A flat spring leaf, pulled down by two bolts 190 mm apart, presses a power semiconductor with 90 kN through a copper bar 25 mm thick. Between leaf and bar goes a pressure piece that keeps the force on the semiconductor's axis even if one bolt is drawn up before the other. The bar has a blind hole on that axis, 12 mm in diameter and 5 mm deep, to locate the piece. The bolt length leaves at most 20 mm between bar and leaf, and copper should see no more than 30 MPa. At full force the leaf, of hardened steel, bends by 1.5 mm. The yearly need is 480, for dry air near 100 °C.

A flat piece would carry the force on one edge as soon as the leaf tilts. So the top is a ball face of 250 mm radius, on which the leaf can rock. The rim lies 2.5 mm below the crest, so the leaf can tilt a few degrees before it touches.

The piece is turned from 42CrMo4 bar, then hardened, because the contact is small. For a ball of 250 mm on a flat, 90 kN spreads over a spot of 5.3 mm radius with a peak of about 1530 MPa.

The foot is 70 mm in diameter. Less the locating hole it has 3735 mm², which would give the copper 24 MPa if the force reached all of it. It doesn't: from the small spot under the leaf the force spreads at about 45°, so 18 mm down it fills a circle of only 23.3 mm radius. Less the hole that is 1590 mm², and under a piece of that height the copper would see about 57 MPa, nearly twice its limit. Even the full 20 mm that the bolts leave would give 47 MPa. So the piece is 28 mm high: the circle grows to 33.3 mm radius, which is 3371 mm² less the hole, and the copper sees 27 MPa. The present bolts are too short for that, so bolts 8 mm longer are asked of their designer, and the piece can't be fitted without them. The bolt heads then still clear the guard in front of them by 6 mm. A spigot 11.8 mm in diameter and 4 mm long enters the 12 mm hole and stops 1 mm short of its bottom, so the flat foot always seats. Overall height above the bar is 28 mm.

The model, in CadQuery:

```python
"""Clamp crown. The leaf rocks on its ball face, so both bolts pull alike and the force stays on the semiconductor's axis."""

import math
import cadquery as cq

PUCK_D = 70
PUCK_CHAMFER = 1
CROWN_H = 28  # the force spreads at 45 degrees from a small spot: 27 MPa on the copper; needs the bolts 8 longer
CROWN_R = 250
SPIGOT_D, SPIGOT_H, SPIGOT_PLAY = 12, 4, 0.2


def crown_drop(r):
    return CROWN_R - math.sqrt(CROWN_R ** 2 - r ** 2)


r, spigot = PUCK_D / 2, (SPIGOT_D - SPIGOT_PLAY) / 2
rim, top = (r, CROWN_H - crown_drop(r)), (0, CROWN_H)
crown = (
    cq.Workplane("XZ")
    .moveTo(*top)
    .threePointArc((r / 2, CROWN_H - crown_drop(r / 2)), rim)
    .lineTo(r, 0)
    .lineTo(spigot, 0)
    .lineTo(spigot, PUCK_CHAMFER - SPIGOT_H)
    .lineTo(spigot - PUCK_CHAMFER, -SPIGOT_H)
    .lineTo(0, -SPIGOT_H)
    .close()
    .revolve(360, (0, 0, 0), (0, 1, 0))
)

result = crown
```
